- Job: in a plug-in feeder unit, stop the racking lever while the breaker is on, and stop the breaker's handle while that lever is open.
- Datum: the unit's front left lower corner; x right, y back, z up, in mm.
- Lifted by a finger on the handle's slide: x 107 to 109, y 8 to 16, z 159 to 166 when off. It rises 28.
- Slides on a bracket face at x 128, held by a rivet at y 40, z 240: shoulder 4 across and 3.4 long, head 9.
- Passes a slot in the top plate: x 127.7 to 131.7, y 31.5 to 42.5, z 273 to 275.
- The lever sweeps z 280.5 to 283.5 over that slot. Stay below 280 when off; the ceiling is at 305.
- A pawl 2 thick, z 270 to 272, comes from the front as far as y 36 and must hold the bar down.
- A fixed tab of the handle's base lies across the way: x 124 to 137, y 10 to 40, z 200 to 202. Pass behind it, and keep the foot below it when lifted.
- Forced loads: 220 N up at the finger, about 230 N from the lever.
- 4,000 a year, indoors.

The finger and the rivet lie in different planes, so the bar is a flat blade with a foot folded toward the finger. It is laser-cut from 3 mm C45, bent, then quenched and tempered.

A slot of 29.5 x 4.3 over the 4 mm shoulder allows 25.5 of lift. The foot's fork is 3 wide over the 2 mm finger and leaves 3 free above it, so the handle's 28 becomes 25. The nose rises from z 276.5 to 301.5, well through the lever's plane. No spring is needed; the bar falls by its weight.

A notch 4 deep and 4 high takes the pawl. A forced handle then bends the tail, which is 9 x 3 at its narrowest: 220 N x 36 mm over 40.5 mm³ is about 200 MPa. The finger's 22 mm sideways offset can add up to 350 MPa if nothing supports the tail. Together that is 550 MPa at one corner. Mild sheet would yield, hence the quenched and tempered steel, at 30 to 35 HRC.

The model, in build123d:

```python
"""Interlock bar. Rises with the handle behind the racking lever's tip, so that the unit can't be racked under load.
While the lever is open, the racking pawl lies in its notch, so that the breaker can't be switched on."""

from math import acos, sin, tan
from build123d import *

T = 2
T_HEAVY = 3
WIDE_BEND = 1.5
BRACKET_RIGHT = 128
INTERLOCK_X, INTERLOCK_T, INTERLOCK_RIVET, INTERLOCK_SHOULDER = BRACKET_RIGHT + 0.2, T_HEAVY, (40, 240), (4, 3.4)
INTERLOCK_BODY, INTERLOCK_NOSE, INTERLOCK_TAIL = (25, 51, 208, 244), (32, 42, 276.5), 42  # the body: from y, to y, from z, to z
INTERLOCK_NOTCH = (36, 268.8, 272.8)  # to y, from z, to z
INTERLOCK_CALF = (59, 178)  # where the tail is widest: y, z
INTERLOCK_FOOT_X, INTERLOCK_FOOT_Y, INTERLOCK_FOOT_Z = 100, 9, (152, 173.5)
INTERLOCK_LIFT, INTERLOCK_RANGE = 25, [0, 25.5]  # it rests on its rivet until the slide's finger lifts it
BREAKER_X = 80
OPERATOR_Z = 88
TRAVEL = 28
SLIDE_W = 48
FINGER_X = SLIDE_W / 2 + WIDE_BEND * T + T / 2
FINGER_Z = 74.5
FINGER_H = 7


def less(a, b):
    return a[0] - b[0], a[1] - b[1]


CUT = Mode.SUBTRACT
THROUGH = 400


def plan(z=0):
    """Sketch in x and y; extrudes toward +z."""
    return Plane.XY.offset(z)


def side(x=0):
    """Sketch in y and z; extrudes toward +x."""
    return Plane.YZ.offset(x)


def front(y=0):
    """Sketch in x and z; extrudes toward -y."""
    return Plane.XZ.offset(-y)


def outline(corners, mode=Mode.ADD):
    """A polygon; a third number rounds that corner."""
    if sum(a[0] * b[1] - a[1] * b[0] for a, b in zip(corners, corners[1:] + corners[:1])) < 0:
        corners = corners[::-1]
    points, ends, edges = [Vector(c[0], c[1]) for c in corners], [], []
    for k, (corner, p) in enumerate(zip(corners, points)):
        radius = corner[2] if len(corner) > 2 else 0
        if not radius:
            ends.append((p, p))
            continue
        a, b = (points[k - 1] - p).normalized(), (points[(k + 1) % len(points)] - p).normalized()
        half = acos(a.dot(b)) / 2
        ends.append((p + a * radius / tan(half), p + b * radius / tan(half)))
        edges.append(Edge.make_three_point_arc(ends[-1][0], p + (a + b).normalized() * (radius / sin(half) - radius), ends[-1][1]))
    edges += [Edge.make_line(ends[k - 1][1], e[0]) for k, e in enumerate(ends) if (ends[k - 1][1] - e[0]).length > 1e-6]
    face = Face(Wire.combine(edges)[0])
    add(face if face.normal_at().Z > 0 else -face, mode=mode)


def rect(u0, u1, v0, v1, radius=0, mode=Mode.ADD):
    outline([(u0, v0, radius), (u1, v0, radius), (u1, v1, radius), (u0, v1, radius)], mode)


def band(width, v0, v1, radius=0, mode=Mode.ADD, at=(0,)):
    """Rectangles of one width, centred on each u in at."""
    for u in at:
        rect(u - width / 2, u + width / 2, v0, v1, radius, mode)


def slots(size, centres=((0, 0),), angle=0, mode=Mode.ADD):
    with Locations(*centres):
        SlotOverall(*size, rotation=angle, mode=mode)


def folded(path, t, radius=None, lift=0):
    """The section of a bent sheet; the metal lies left of the path. With a lift, it is that of a second sheet nested so far left of it."""
    radius = radius or t
    points = [Vector(*p) for p in path]
    ways = [(b - a).normalized() for a, b in zip(points, points[1:])]
    near, far = [], []
    for p, a, b in zip(points, ways[:1] + ways, ways + ways[-1:]):
        turn = a.cross(b).Z
        for face, depth in ((near, lift), (far, lift + t)):
            q = p + Vector(-a.Y - b.Y, a.X + b.X) * depth / (1 + a.dot(b))
            face.append((q.X, q.Y, 0 if abs(turn) < 1e-9 else radius + t - depth if turn > 0 else radius + depth))
    outline(near + far[::-1])


def pierce(reach=THROUGH):
    """Cuts the last sketch through, to both sides."""
    extrude(amount=reach, both=True, mode=CUT)


(y0, y1, z0, z1), (nose0, nose1, tip) = INTERLOCK_BODY, INTERLOCK_NOSE
finger_x, finger_z = BREAKER_X + FINGER_X, OPERATOR_Z + FINGER_Z
(sole, instep), heel = INTERLOCK_FOOT_Z, INTERLOCK_FOOT_Y + (1 + WIDE_BEND) * INTERLOCK_T
t, slot, stroke = INTERLOCK_T, INTERLOCK_SHOULDER[0] + 0.3, INTERLOCK_RANGE[1]
with BuildPart() as bar:
    with BuildSketch(side(INTERLOCK_X)):
        outline([(heel, sole), (y1, sole, 8), (*INTERLOCK_CALF, 15), (y1, z0 - 5, 15), (y1, z1, 2), (nose1, z1 + 3, 2), (nose1, tip, 1), (nose0, tip, 1),
                 (nose0, z1, 1), (y0, z1 - 1, 1), (y0, z0, 1), (INTERLOCK_TAIL, z0, 4), (INTERLOCK_TAIL, instep, 4), (heel, instep)])
        slots((stroke + INTERLOCK_SHOULDER[0], slot), [less(INTERLOCK_RIVET, (0, stroke / 2))], 90, CUT)
        rect(y0, *INTERLOCK_NOTCH, 0.5, CUT)
    extrude(amount=t)
    # Foot with a fork astride the slide's finger
    with BuildSketch(plan(sole)):
        folded([(INTERLOCK_FOOT_X, INTERLOCK_FOOT_Y), (INTERLOCK_X + t, INTERLOCK_FOOT_Y), (INTERLOCK_X + t, heel + 1)], t, WIDE_BEND * t)
    extrude(amount=instep - sole)
    with BuildSketch(front(INTERLOCK_FOOT_Y)):
        band(T + 1, sole - 1, finger_z + FINGER_H / 2 + TRAVEL - INTERLOCK_LIFT, 0.5, at=[finger_x])
    pierce(t)

result = bar.part
```
